A boom's lift cylinder pushes on an 80 mm pin held between two lugs. I need the seat for the pin's far end, which must also stop the pin from turning or walking out. 40 a year.

From the centre plane, the cylinder's eye reaches out to 45 mm and needs 1 mm of side clearance. The lug is a 25 mm plate from 115 to 140 mm, and the seat is welded into it. The pin ends at 171 mm, and an M12 bolt crosses it at 155 mm.

The cylinder pushes with up to 283 kN, shared by both seats, and its eye turns on the pin at every lift. The pin's bores must be in line after welding and stress relief.

The lug is 70 mm away from the eye, so this seat is a long one. It is turned from heavy S355 tube, 114.3 mm outside, and runs 94 mm from 46 mm out to the lug's outer face. Its 80 mm bore is finished in line after welding, from tube with a 73 mm bore.

If half the push, 141 kN, sat right at the inner end, the moment at the lug would be 9.7 kN m, and 87 MPa in the tube.

Beyond the lug a collar, 102 mm across and 28 mm long, takes the cross bolt in a 13 mm hole. With friction of 0.15 the eye could drag the pin round with 283 × 0.15 × 0.04 = 1.7 kN m, or 21 kN on each side of the bolt, which a class 10.9 M12 carries. The same bolt keeps the pin in.

CAD program (build123d, mm):

```python
"""Knee lock seat. z = 0 is its inner end, 46 mm from the centre plane, and z points outward to the collar."""

from build123d import *

PIN_SIZES = {80: (90, 114.3, 102, 120), 70: (80, 114.3, 92, 110), 60: (68, 95.25, 82, 100), 50: (58, 82.55, 72, 90)}
LEAD_IN = 1
LOCK_L, LOCK_AT, LOCK_HOLE = 28, 15, 13
KNEE_SEAT_L = 94
ALONG_X = Rot(0, 90, 0)


def profile(corners):
    """A face through corners (x, y), rounded where a radius is given as well."""
    clockwise = sum(a[0] * b[1] - a[1] * b[0] for a, b in zip(corners, corners[1:] + corners[:1])) < 0
    with BuildSketch() as sketch:
        Polygon(*[c[:2] for c in (corners[::-1] if clockwise else corners)], align=None)
        for x, y, r in [c for c in corners if len(c) == 3]:
            fillet(sketch.vertices().sort_by_distance((x, y, 0))[0], r)
    return sketch.sketch


def half_section(corners):
    """(radius, z) corners, to be revolved about z."""
    return Plane.XZ * profile(corners)


pin = 80
length = KNEE_SEAT_L

r, out, collar, end = pin / 2, PIN_SIZES[pin][1] / 2, PIN_SIZES[pin][2] / 2, length + LOCK_L
with BuildPart() as part:
    revolve(half_section([(r, LEAD_IN), (r + LEAD_IN, 0), (out - LEAD_IN, 0), (out, LEAD_IN), (out, length - LEAD_IN), (out - LEAD_IN, length),
                          (collar, length), (collar, end - LEAD_IN), (collar - LEAD_IN, end), (r + LEAD_IN, end), (r, end - LEAD_IN)]), Axis.Z)
    with Locations(Pos(0, 0, length + LOCK_AT) * ALONG_X):
        Cylinder(LOCK_HOLE / 2, 2 * out, mode=Mode.SUBTRACT)

result = part.part
```
